- Holds light source and circuit board on either side of a motor's code disc.
- Datum: shaft axis and the motor's rear face; depths rearward.
- Motor: boss 16 mm across, 1.2 high; M2 threads at (±10, 0); 2.5 mm hole at radius 12.15, 330°, for clocking.
- Turning parts: 7.2 mm sleeve through the middle, 9.4 mm across from depth 7.8; disc 20 mm across at depth 11.2 to 12.2.
- Light source: 4.7 mm can, 5.4 mm rim, at (0, -7.8), rim bearing at depth 4.1, lens tip at depth 9.6; two leads pass the disc at radius 10.9.
- Board: front at depth 13.8, 1 mm thick; screws at ±(9.3, 9.3), locating holes 1.3 mm at ±(10.2, 5.4).
- Cover: starts at depth 0.75, on a gasket; inside 24.8 mm square there, narrowing 1°, with 3 mm radius pillars round (-11.2, 11.2) and (11.2, -11.2). Cover and gasket need centring.
- Disc lines are 0.108 mm apart; about 78 °C. 12,000 a year.

With lines 0.108 mm apart, source and board must keep their places when warm. Glass-filled PPS is stiff and creeps little at 78 °C, and one moulding ties all the positions together.

- The bore is 16.2 mm, but three ribs close it to 0.02 mm of interference on the boss. They crush slightly and centre the frame without play.
- A 2.4 mm peg clocks it in the motor's hole.
- A tower at (0, -7.8) holds the light source, with a slot for its leads.
- Two posts, 11.4 mm tall, carry the board past the disc. They take thread-forming screws and are cored from the front to keep the walls even.
- Dowels of 1.26 mm locate the board, since screws alone would let it shift. Each dowel post is thin, so a web ties it to its neighbour.
- The 2.4 mm base follows the cover's inside with 0.15 mm of play and so centres it and the gasket.

The model, in CadQuery:

```python
"""Encoder frame.

Z runs along the shaft, toward the motor's front. The motor's rear face is at Z = -37, so a depth d lies at Z = -37 - d.
"""

import math
import cadquery as cq

SIDE = 28
CORNER_R = 0.8
LEAD_IN = 0.3
FRAME_REAR = -37
SCREW_CLEAR = 2.3
FORMING_PILOT = 1.7
BOSS_D = 16
BOSS_H = 1.2
KEY_ANGLE = 330
INSULATOR_D, INSULATOR_T = 25.1, 0.8
TRACK_R = 7.8
BASE_T, BASE_PLAY, BASE_HOLE_D, BASE_SCREW_R = 2.4, 0.15, 9, 10
PILOT_RIB_D, PILOT_RIB_CRUSH, BASE_PEG_D, BASE_PEG_H = 1.2, 0.02, 2.4, 2
POST_AT, POST_D, POST_HOLE_DEPTH, POST_CORE_D = 9.3, 4.2, 6.5, 2.4
DOWEL_AT = (10.2, 5.4)
DOWEL_POST_D = 2.2
DOWEL_WEB = 1.4
DOWEL_D = 1.26
DOWEL_H = 1.4
TOWER_D, TOWER_TOP, SEAT_PLAY = 7.3, -44.4, 0.1
LED_D = 4.7
LED_RIM_D = 5.4
LED_RIM_T = 0.3
LED_BASE = -40.8
LED_PITCH = 2.54
LED_LEAD = 0.45
BOARD_FRONT = -50.8
GASKET_GAP = 0.75
COVER_SIDE = 27.8
COVER_WALL = 1.5
COVER_DRAFT = 1
COVER_FRONT = FRAME_REAR - GASKET_GAP
COVER_SCREW_AT = 11.2
PILLAR_R = 3


def slope(degrees):
    return math.tan(math.radians(degrees))


def polar(r, degrees):
    return r * math.cos(math.radians(degrees)), r * math.sin(math.radians(degrees))


def opposite(x, y):
    return [(x, y), (-x, -y)]


BASE_SCREWS = opposite(BASE_SCREW_R, 0)
POSTS = opposite(POST_AT, POST_AT)
KEY_HOLE = polar((INSULATOR_D - INSULATOR_T) / 2, KEY_ANGLE)
DOWELS = opposite(*DOWEL_AT)


def across(z):
    """The plane across the shaft at z."""
    return cq.Workplane("XY", origin=(0, 0, z))


def cone(x, y, bottom, top, bottom_r, top_r):
    """A cone along Z at (x, y), from bottom up to top."""
    return cq.Workplane(obj=cq.Solid.makeCone(bottom_r, top_r, top - bottom, cq.Vector(x, y, bottom), cq.Vector(0, 0, 1)))


def corner_patches(r):
    """The two corners of the cover's screws, out from radius r round each screw."""
    size = 12
    middle = COVER_SCREW_AT - r + size / 2
    return across(FRAME_REAR).pushPoints(opposite(-middle, middle)).rect(size, size).extrude(-BASE_T).edges("|Z").fillet(r)


def encoder_base():
    """The encoder frame's plate, which pilots the gasket and the cover."""
    inset = BASE_PLAY + (COVER_FRONT - base_top) * slope(COVER_DRAFT)
    side = COVER_SIDE - 2 * (COVER_WALL + inset)
    plate = across(FRAME_REAR).rect(side, side).extrude(-BASE_T).edges("|Z").fillet(CORNER_R)
    return plate.cut(corner_patches(PILLAR_R + inset))


def encoder_frame_hollows():
    """The pilot bore with three ribs that centre it on the boss without play, the emitter's seat with the slot for its leads, the screw holes, and the posts' cores."""
    recess, rim_seat = FRAME_REAR - BOSS_H - 2 * SEAT_PLAY, LED_BASE - LED_RIM_T
    pilot, rim, lens = BOSS_D / 2 + SEAT_PLAY, LED_RIM_D / 2 + SEAT_PLAY, LED_D / 2 + SEAT_PLAY / 2
    hollows = (
        cq.Workplane("XZ")
        .polyline([(0, FRAME_REAR), (pilot + LEAD_IN, FRAME_REAR), (pilot, FRAME_REAR - LEAD_IN), (pilot, recess), (BASE_HOLE_D / 2, recess), (BASE_HOLE_D / 2, base_top), (0, base_top)])
        .close()
        .revolve(360, (0, 0, 0), (0, 1, 0))
    )
    ribs = (
        across(recess)
        .polarArray((BOSS_D + PILOT_RIB_D) / 2 - PILOT_RIB_CRUSH, 90, 360, 3)
        .circle(PILOT_RIB_D / 2)
        .extrude(FRAME_REAR - LEAD_IN - recess)
    )
    lead_slot = (
        across(TOWER_TOP)
        .center(0, -(SIDE / 2 + TRACK_R) / 2)
        .rect(LED_PITCH + 2 * LED_LEAD, SIDE / 2 - TRACK_R)
        .extrude(FRAME_REAR - TOWER_TOP, taper=-COVER_DRAFT)
    )
    hollows = (
        hollows.cut(ribs)
        .union(cone(0, -TRACK_R, rim_seat, FRAME_REAR, rim, rim + 0.06))
        .union(cone(0, -TRACK_R, TOWER_TOP, FRAME_REAR, lens, lens + 0.12))
        .union(lead_slot)
        .union(across(FRAME_REAR).pushPoints(BASE_SCREWS).circle(SCREW_CLEAR / 2).extrude(-BASE_T))
    )
    for x, y in POSTS:
        hollows = hollows.union(cone(x, y, BOARD_FRONT + POST_HOLE_DEPTH, FRAME_REAR, POST_CORE_D / 2 - 0.1, POST_CORE_D / 2))
    return hollows


base_top = FRAME_REAR - BASE_T
post_draft = (base_top - BOARD_FRONT) * slope(COVER_DRAFT)
frame = encoder_base()
for x, y in POSTS:
    frame = frame.union(cone(x, y, BOARD_FRONT, base_top, POST_D / 2, POST_D / 2 + post_draft))

# Two dowels, each tied to a post by a web, locate the board; a peg clocks the frame in the motor's hole
for (x, y), (post_x, post_y) in zip(DOWELS, POSTS):
    web = (
        across(BOARD_FRONT)
        .center((x + post_x) / 2, (y + post_y) / 2)
        .slot2D(math.hypot(post_x - x, post_y - y) + DOWEL_WEB, DOWEL_WEB, math.degrees(math.atan2(post_y - y, post_x - x)))
        .extrude(base_top - BOARD_FRONT, taper=-COVER_DRAFT)
    )
    frame = (
        frame.union(cone(x, y, BOARD_FRONT, base_top, DOWEL_POST_D / 2, DOWEL_POST_D / 2 + post_draft))
        .union(web)
        .cut(cone(post_x, post_y, BOARD_FRONT, BOARD_FRONT + POST_HOLE_DEPTH, FORMING_PILOT / 2 + 0.03, FORMING_PILOT / 2 - 0.03))
        .union(across(BOARD_FRONT).center(x, y).circle(DOWEL_D / 2).extrude(-DOWEL_H))
    )
frame = frame.faces("<Z").edges().chamfer(LEAD_IN)
frame = frame.union(across(FRAME_REAR).center(*KEY_HOLE).circle(BASE_PEG_D / 2).extrude(BASE_PEG_H))
frame = frame.faces(">Z").edges().chamfer(LEAD_IN)
frame = frame.union(cone(0, -TRACK_R, TOWER_TOP, base_top, TOWER_D / 2 - (base_top - TOWER_TOP) * slope(COVER_DRAFT), TOWER_D / 2))

result = frame.cut(encoder_frame_hollows())
```
